Needed: the fixed half of a folding joint in a drone's tubular arm, 6,000 a year. Measure from the butt plane, where the two halves meet, and from the arm's axis.

1. The fixed tube is 32 × 1.5 mm and ends 20 mm inboard. It has a 3 mm hole in its side, toward the hinge pin and 20 mm from that end, for a spring pin that reaches in to 11.5 mm from the axis.
2. The halves turn by 120° on an upright 4 × 22 mm spring pin, in the butt plane and 10.5 mm beside the axis. The pin stays fast in this half, and turns in the other half's 4.03 mm hole.
3. The other half's two lugs fill the heights -5.3 to -0.2 and 5.7 to 11 mm.
4. A locking sleeve screws on by M38 × 1.5, from 11 to 20 mm inboard. From there to the butt plane its bore is at least 36.4 mm.
5. Two 5.2 mm leads, one 2 mm lead and a 6 mm hose pass through, and bend as the arm folds.
6. Locked, the joint carries 118 N upward, 315 mm outboard.
7. It works outdoors, in fertiliser spray.

At 6,000 a year, with lugs, a shaped bore and bevels, this is a die casting in A380. Only the fits are machined: the spigot, the thread and the two pin holes. A380 holds 3 to 4% of copper and corrodes in fertiliser spray, so the casting is painted, all but the fits. The thread, which the sleeve would rub bare, is kept greased.

A spigot 28.7 mm across and 36 mm long is bonded into the tube's 29 mm bore. At the tube's end the moment is 118 N × 0.335 m = 39.5 N m. On a section of about 1,230 mm³ that is 32 MPa, against a yield of about 160.

Locked, the flat butt face takes the push of the bending and the sleeve its pull, so the pin needs only two slim lugs, 0.35 mm clear of their neighbours. Behind them the bore is filled by a sloping buttress. Leads and hose pass on the other side, away from the pin, over a mouth rounded to 1.5 mm.

A bevel on the butt face ends the fold at 120°. The pin hole is 3.98 mm, so the spring pin grips here.

The model, in build123d:

```python
"""Inner hinge. The butt plane is z = 0; z runs outboard along the arm's axis, x toward the hinge pin, y up."""

import math
from build123d import *

TUBE_D = 32
FOLD_ANGLE = 120
PIN_OFFSET = 10.5
PIN_L = 22
PIN_PRESS = 3.98
KNUCKLE_R, KNUCKLE_PLAY = 5.5, 0.35
LUGS = [(-PIN_L / 2, -(PIN_L / 2 + KNUCKLE_PLAY) / 2), (KNUCKLE_PLAY / 2, (PIN_L / 2 - KNUCKLE_PLAY) / 2)]  # two on each half, interleaved
BUTTRESS_X, BUTTRESS_FLAT, BUTTRESS_L = 3, 4, 16  # fills the bore behind the lugs
MOUTH_ROUND = 1.5  # of the bores at the butt faces, which the leads bend over
NOSE_D, HINGE_DRAFT = 36, 1
INNER_HEAD, OUTER_HEAD = 20, 16  # from the butt face to each tube's end
SPIGOT_D, SPIGOT_L, HINGE_BORE = 28.7, 36, 25
CROSS_PIN_D = 3
CROSS_PIN_AT = 20
CROSS_PIN_FLAT = 10.4  # a flat in the bore, on the side away from the leads; the pin ends inside it
LOCK_D = 38
LOCK_L = 9
UP = (Align.CENTER, Align.CENTER, Align.MIN)


def tan(degrees):
    return math.tan(math.radians(degrees))


def outline(points, plane=Plane.XZ):
    """A closed polygon on a plane; on XZ it is the half section of a round piece."""
    with BuildSketch(plane) as section:
        Polygon(*points, align=None)
    return section.sketch


def hinge_bore(head):
    end = -head - SPIGOT_L
    with BuildPart() as core:
        with Locations((0, 0, end)):
            Cone(HINGE_BORE / 2, HINGE_BORE / 2 + end * tan(HINGE_DRAFT), -end, align=UP)
        buttress = [(BUTTRESS_X, 0), (BUTTRESS_X + BUTTRESS_FLAT * tan(2 * HINGE_DRAFT), -BUTTRESS_FLAT), (CROSS_PIN_FLAT, -BUTTRESS_L)]
        flat = [(CROSS_PIN_FLAT - (end + BUTTRESS_L) * tan(HINGE_DRAFT), end), (HINGE_BORE, end), (HINGE_BORE, 0)]
        extrude(outline(buttress + flat), HINGE_BORE, both=True, mode=Mode.SUBTRACT)
    return core.part


def hinge_half(head, nose, barrel):
    """A half of the fold with its butt face on z = 0. barrel: (r, z) from the spigot's end to the nose."""
    lean = tan(HINGE_DRAFT)
    top, low = KNUCKLE_R + 1, 1 - OUTER_HEAD
    with BuildPart() as slabs:
        for a, b in LUGS:
            extrude(outline([(a + lean * low, low), (b - lean * low, low), (b - lean * top, top), (a + lean * top, top)], Plane.YZ), TUBE_D, dir=(1, 0, 0))
    with BuildPart() as relief:  # what the other half's lugs sweep through
        with BuildSketch(Plane.XZ):
            with Locations(Location((PIN_OFFSET, 0), 90 - FOLD_ANGLE)):
                Circle(KNUCKLE_R + KNUCKLE_PLAY)
                Rectangle(14, 2 * (KNUCKLE_R + KNUCKLE_PLAY), align=(Align.MIN, Align.CENTER))
        extrude(amount=TUBE_D, both=True)
        add(slabs.part, mode=Mode.SUBTRACT)
    with BuildPart() as knuckles:
        with BuildSketch(Plane.XZ):
            with Locations((PIN_OFFSET, 0)):
                Circle(KNUCKLE_R)
            Polygon((PIN_OFFSET, 0), (PIN_OFFSET, low), (PIN_OFFSET + KNUCKLE_R - lean * low, low), (PIN_OFFSET + KNUCKLE_R, 0), align=None)
        extrude(amount=TUBE_D, both=True)
        add(slabs.part, mode=Mode.INTERSECT)
        revolve(outline([(0, -nose), (NOSE_D / 2, -nose), (NOSE_D / 2 - lean * (nose + top), top), (0, top)]), Axis.Z, mode=Mode.INTERSECT)
    with BuildPart() as half:
        revolve(outline([(0, barrel[0][1]), *barrel, (NOSE_D / 2 - lean * nose, 0), (0, 0)]), Axis.Z)
        add(hinge_bore(head), mode=Mode.SUBTRACT)
        fillet(half.faces().sort_by(Axis.Z)[-1].inner_wires()[0].edges(), MOUTH_ROUND)
        bevel = [(PIN_OFFSET, 0), (PIN_OFFSET + 10, -10 * tan(FOLD_ANGLE / 2)), (PIN_OFFSET + 10, 0)]  # ends the fold
        extrude(outline(bevel), TUBE_D, both=True, mode=Mode.SUBTRACT)
        add(relief.part, mode=Mode.SUBTRACT)
        add(knuckles.part)
    return half.part


def spigot(head):
    end = -head - SPIGOT_L
    return [(SPIGOT_D / 2 - 0.6, end), (SPIGOT_D / 2, end + 0.6), (SPIGOT_D / 2, -head)]


INNER_NOSE = INNER_HEAD - LOCK_L
LOCK_PROFILE = [(LOCK_D / 2, -INNER_HEAD), (LOCK_D / 2, -INNER_NOSE - 1), (NOSE_D / 2, -INNER_NOSE)]
half = hinge_half(INNER_HEAD, INNER_NOSE, spigot(INNER_HEAD) + LOCK_PROFILE)
head = INNER_HEAD
pin_hole = PIN_PRESS

with BuildPart() as hinge:
    add(half)
    with Locations(Location((PIN_OFFSET, 0, 0), (90, 0, 0))):
        Cylinder(pin_hole / 2, TUBE_D, mode=Mode.SUBTRACT)
    with Locations(Location((0, 0, -head - CROSS_PIN_AT), (0, 90, 0))):
        Cylinder(CROSS_PIN_D / 2, TUBE_D, align=UP, mode=Mode.SUBTRACT)

result = hinge.part
```
